- The seat on which a crane sets one corner of a heavy assembly.
- Datum: the vehicle's centre plane, the arm's middle and the seat's top, 938 above the floor.
- The assembly's pad is flat, 200 square, centred 1,150 from the centre plane.
- Below stand two upright blocks, 30 thick, at ±68 from the arm's middle. They reach from 1,060 to 1,215, and their tops are 30 under the datum. Each has two M10 threads, at 1,098 and 1,178.
- Load: 29.4 kN. While landing, half of it may stand on an outer corner.
- Nothing may stick up above the top.
- 48 a year.

Half the load on an outer corner is the hard case. The seat reaches 50 mm past its blocks, so 14.7 kN there gives 0.74 kN m. A leg 50 mm wide and 30 thick takes that at 98 MPa, which S355 carries easily.

The plate measures 225 × 206 mm, so the 200 mm pad fits on it with a little room. It is U-shaped: two legs over the two blocks, joined by a 25 mm strip on the inboard side, with a slot of 106 × 200 open outward. The legs' inner edges are flush with the blocks.

Four countersunk M10 screws draw it down flat before it is welded, and leave nothing above the seat. At this thickness plasma cuts the outline; the screw holes are drilled and countersunk.

The model, in build123d:

```python
"""Saddle."""

from functools import cache
from build123d import *

ARM_T = 30
CHEEK_Y = 68
SADDLE_X = 1040
SADDLE_L = 225
SADDLE_W = 206
SADDLE_SCREW_X = (1098, 1178)
CLEARANCE = {3: 3.4, 4: 4.5, 5: 5.5, 6: 6.6, 8: 9, 10: 11, 12: 13.5, 14: 15.5, 16: 17.5, 20: 22, 24: 26}
SIDES = (1, -1)


def span(x0, x1, y0, y1, mode=Mode.ADD):
    with Locations(((x0 + x1) / 2, (y0 + y1) / 2)):
        Rectangle(abs(x1 - x0), abs(y1 - y0), mode=mode)


def countersunk(size, places):
    with Locations(*places):
        CounterSinkHole(CLEARANCE[size] / 2, 1.12 * size + 0.1, counter_sink_angle=90)


SADDLE_POINTS = [(x, s * CHEEK_Y) for x in SADDLE_SCREW_X for s in SIDES]


@cache
def make_saddle():
    with BuildPart() as saddle:
        with BuildSketch():
            span(SADDLE_X, SADDLE_X + SADDLE_L, -SADDLE_W / 2, SADDLE_W / 2)
            span(SADDLE_X + 25, SADDLE_X + SADDLE_L, ARM_T / 2 - CHEEK_Y, CHEEK_Y - ARM_T / 2, Mode.SUBTRACT)
        extrude(amount=-ARM_T)
        countersunk(10, SADDLE_POINTS)
    return saddle.part


result = make_saddle()
```
